- The owner pulls this pin out with wet fingers, turns the robot's steering drum to one of five positions, and pushes it back.
- Datum: upper face of the fixed plate, up positive.
- Plate: 3 thick, with five holes of 3.8, their centres 5.4 apart.
- Drum below: top at −3.1. An O-ring, 3 bore and 1.5 cord, lies in a seat 5.8 across from −3.1 to −5. Under it a blind bore, at least 3.6 wide, goes down to −30.
- The ring must hold the pin against shaking.
- Side load between plate and drum: about 2 N in use.
- Free above: 25. The nearest obstacle is 15 from the pin's axis, at the foremost hole.
- Pool water and wet debris around it; 20,000 a year.

Two newtons across a pin of about 3.5 mm is a shear of 0.2 MPa, so strength decides nothing. What counts is that it slides, doesn't rust and can be gripped. Acetal does the first two, and moulding gives the grip for free.

The shank is 11 mm long and tapers from 3.5 mm under the head to 3.3 mm, with a 0.6 mm chamfer to find the hole. It reaches 6 mm past the O-ring's seat. At the ring it is 3.44 mm across, which leaves about 1.2 mm for the 1.5 mm cord. That squeeze of a fifth holds the pin in.

A round head, 9 mm across and 2 mm thick, rests on the plate and sets the depth. On it stands a flat tab, 8 mm wide, 2.4 mm thick and 9 mm high, for finger and thumb. The mould parts under the head, so both sides pull straight.

The model, in build123d:

```python
"""Locking pin."""

from math import atan2, cos, radians, tan
from build123d import *

LOCK_D = 3.5
UP = Align.CENTER, Align.CENTER, Align.MIN


def rect(half_x, half_y, x=0, y=0):
    return [(x - half_x, y - half_y), (x + half_x, y - half_y), (x + half_x, y + half_y), (x - half_x, y + half_y)]


def outline(points, r=0, grow=0, z=0):
    """A polygon, given anticlockwise, moved outward by grow, with corners of radius r (one, or one each)."""
    corners, edges = [], []
    for i, point in enumerate(points):
        here = Vector(*point, z)
        come, go = (here - Vector(*points[i - 1], z)).normalized(), (Vector(*points[(i + 1) % len(points)], z) - here).normalized()
        turn = atan2(come.cross(go).Z, come.dot(go))
        out = Vector(come.Y + go.Y, -come.X - go.X).normalized()
        here += out * (grow / cos(turn / 2))
        radius = r[i] if isinstance(r, list) else r
        radius = radius and max(radius + (grow if turn > 0 else -grow), 0.3)
        back = radius * abs(tan(turn / 2))
        corners.append((here - come * back, here - out * (back * tan(turn / 4)), here + go * back, radius))
    for before, (start, middle, end, radius) in zip(corners[-1:] + corners, corners):
        edges.append(Edge.make_line(before[2], start))
        if radius:
            edges.append(Edge.make_three_point_arc(start, middle, end))
    return Wire(edges)


def prism(points, z0, z1, draft=1, r=0, grow=0):
    """That outline at z0, narrowing toward z1 by the draft angle."""
    return Solid.make_loft([outline(points, r, grow, z0), outline(points, r, grow - tan(radians(draft)) * abs(z1 - z0), z1)], ruled=True)


def post(at, d, root, tip, draft=0.6):
    """A boss or core pin along z, d across at its tip."""
    plane = Plane((*at, root), z_dir=(0, 0, tip - root))
    if not draft:
        return Solid.make_cylinder(d / 2, abs(tip - root), plane)
    return Solid.make_cone(d / 2 + tan(radians(draft)) * abs(tip - root), d / 2, abs(tip - root), plane)


def solid(builder):
    """The one solid that a builder has made."""
    (body,) = builder.part.solids()
    return body


with BuildPart() as pin:
    add(post((0, 0), LOCK_D - 0.2, 0, -11))
    Cylinder(4.5, 2, align=UP)
    add(prism(rect(4, 1.2), 2, 11, 1, 0.8))
    chamfer(pin.edges().group_by(Axis.Z)[0], 0.6)

result = solid(pin)
```
